Please design the seal between a wafer box and its door, 200,000 a year. The door measures 365 x 307 mm with 21 mm corners. Below, "in" means inward from its edge, and depth is behind its outer face.

The door has a groove from 10 to 12.4 mm in, with its floor at depth 20. The groove's outer wall is 1.8 mm thick and ends at depth 23.5; the inner wall ends at 24. Outside the groove the door's back lies at depth 21, as far as a rim that fills the outermost 3 mm. The rim stops on the frame's flat face at depth 26, and this face is usable from 1 to 9 mm in, at the corners only to 6. Under load the door may lift by up to 0.7 mm, and the seal must hold. Closing it should take about 50 N in all. The air inside touches clean wafers, so nothing may be given off. It is pulled out for washing and pressed back by hand, at -20 to 60 °C.

A door that lifts 0.7 mm needs a seal that bends, since a squeezed cord would lose most of its grip. I use a lip in fluororubber, which gives off little and keeps its spring. It must be a low-temperature grade, with a TR10 of -30 °C or lower: the common grades lose their spring at about -17 °C, and the box goes down to -20.

The leg is 2.8 mm wide in the 2.4 mm groove, so a squeeze of 0.4 mm holds it without glue. It narrows at the foot for pressing in by hand. From it a lip about 1.2 to 1.5 mm thick runs outward and turns towards the frame, with a tip 1 mm wide that lands 4.2 to 5.2 mm in. As the lip bends back, the tip also swings about 1.3 mm outward, up to the rim, and may rub there. The first mouldings must show this; if they rub, the tip must move 0.5 mm inward.

Drawn free, the tip stands at depth 28.2. It therefore bends back 2.2 mm when the rim is on its stop, and still about 1.5 mm when the door has lifted. Outside the groove's wall there are 2.8 mm of room behind the lip, so its tip never bottoms. Over the wall there are only 0.3 mm, and the lip may just touch it when fully bent. The 50 N is an estimate to be measured. It is compression moulded as a closed ring, with the flash behind the lip, away from the sealing edge.

CAD program (CadQuery, mm):

```python
"""Gasket. Drawn free: its leg is wider than the groove, and its lip, which bends back, stands past the seal face.
The origin lies at the centre of the door's outer face, and depth runs to -z."""

import cadquery as cq

FACE_Y = 166
DOOR_Y = FACE_Y - 0.5  # the door's outer face with its rim on the stop, measured along the box
DOOR_W, DOOR_H, DOOR_R = 365, 307, 21
SEAL_Y = 139.5
DOOR_T = 3
FLOOR_Z = -18
SEAL_Z = SEAL_Y - DOOR_Y
INNER_Z = FLOOR_Z - DOOR_T
GROOVE = (10, 12.4)
GROOVE_FLOOR = INNER_Z + 1
LIP_TIP, LIP_SQUEEZE, LIP_BACK, LEG_SQUEEZE = 4.2, 2.2, SEAL_Z + 2.2, 0.4

straight_w, straight_h = DOOR_W - 2 * DOOR_R, DOOR_H - 2 * DOOR_R
door_outline = (
    cq.Workplane("XY")
    .moveTo(DOOR_W / 2, -straight_h / 2)
    .vLine(straight_h)
    .tangentArcPoint((-DOOR_R, DOOR_R))
    .hLine(-straight_w)
    .tangentArcPoint((-DOOR_R, -DOOR_R))
    .vLine(-straight_h)
    .tangentArcPoint((DOOR_R, -DOOR_R))
    .hLine(straight_w)
    .tangentArcPoint((DOOR_R, DOOR_R))
    .close()
)

outer, inner, tip = GROOVE[0] - LEG_SQUEEZE / 2, GROOVE[1] + LEG_SQUEEZE / 2, SEAL_Z - LIP_SQUEEZE
lead_in = [(outer, INNER_Z), (outer + 0.6, GROOVE_FLOOR), (inner - 0.6, GROOVE_FLOOR), (inner, INNER_Z)]
section = [*lead_in, (inner, SEAL_Z + 1), (LIP_TIP + 2.6, SEAL_Z + 0.7), (LIP_TIP + 1, tip), (LIP_TIP, tip), (LIP_TIP, LIP_BACK), (outer, LIP_BACK)]
gasket = (
    cq.Workplane("XZ", origin=(0, -straight_h / 2, 0))
    .polyline([(DOOR_W / 2 - inset, z) for inset, z in section])
    .close()
    .sweep(door_outline)
)

result = gasket
```
